A flapping-wing robot carries its battery across the nose, and this part holds it there, together with a thin rod for tracking lamps. Take the rear of two 4.5 mm round cross spacers as datum; the second lies 49.5 mm ahead at the same height. The spacers join two side plates whose inner faces are 20 mm apart, whose outermost faces are 26 mm apart, and whose top edges run 4 mm above the spacers' axes. The pack is 26 mm long, 58 wide and 22 high, weighs 56 g, and its middle belongs 46 mm ahead of the datum, above the plates. The 2 mm lamp rod runs crosswise 63 mm ahead and 7 mm up. A hard landing slows the robot at about 214 m/s², so the pack pushes with 12 N. Five are needed a year.

The tray has to reach from between the plates to a deck above them, with three cross bores. Sintered PA12 gives that in one piece without a tool, which suits five a year.

The body is 19.7 mm wide, so it fits between the plates with 0.3 mm of play. Two 7.5 mm bosses with 4.8 mm bores slip onto the spacers, so the tray needs no screws of its own. The deck's underside lies 4.2 mm above their axes, 0.2 clear of the plates' edges. It is 44 mm wide: cable ties round pack and deck, 18 mm out on each side, then pass outside the plates.

With 6 N at each tie, 8.15 mm out from the body, the 1.6 mm deck sees 49 N mm on 11 mm³, or 4.4 MPa. A window of 24 x 13 mm lightens the middle and leaves two rails. The front lip takes the lamp rod in a 2.3 mm bore for glue.

CAD program (CadQuery, mm):

```python
"""Battery tray. It hangs on two spacers, carries the battery on its deck and the marker rod in its lip.

x runs forward and z up; the rear spacer's axis, the datum, lies at x = 81, z = 38, and y = 0 is midway between the side plates.
"""

import cadquery as cq

PRINT_PLAY = 0.3  # on the diameter or width of a printed seat, bonded or loose
INSIDE = 10  # inner faces of the two side plates from the middle
SPACER_D = 4.5
GUARD_POSTS = [(36.5, -30), (90.5, -23), (130.5, 38)]
TRAY_POSTS = [(81, 38), GUARD_POSTS[2]]
BATTERY = (26, 58, 22)
BATTERY_X = 127
DECK_Z, DECK, DECK_W, TRAY_BOSS = 42.2, 1.6, 44, 7.5
MARKER_AT = (144, 45)
ROD_D = 2

rear, z = TRAY_POSTS[0]
tray = (
    cq.Workplane("XZ")
    .moveTo((rear + MARKER_AT[0]) / 2, DECK_Z - 0.7)
    .rect(MARKER_AT[0] - rear, 3)
    .extrude(INSIDE - PRINT_PLAY / 2, both=True)
    .pushPoints([*TRAY_POSTS, MARKER_AT])
    .circle(TRAY_BOSS / 2)
    .extrude(INSIDE - PRINT_PLAY / 2, both=True)
    .pushPoints(TRAY_POSTS)
    .circle((SPACER_D + PRINT_PLAY) / 2)
    .extrude(INSIDE, both=True, combine="cut")
    .pushPoints([MARKER_AT])
    .circle((ROD_D + PRINT_PLAY) / 2)
    .extrude(INSIDE, both=True, combine="cut")
)
deck = cq.Workplane("XY", origin=(BATTERY_X, 0, DECK_Z)).box(
    BATTERY[0], DECK_W, DECK, centered=(True, True, False)
)
window = (
    cq.Workplane("XY", origin=((rear + BATTERY_X - BATTERY[0] / 2) / 2 + 1, 0, z))
    .box(24, 13, 10, centered=(True, True, False))
    .edges("|Z")
    .fillet(3)
)

result = tray.union(deck).cut(window)
```
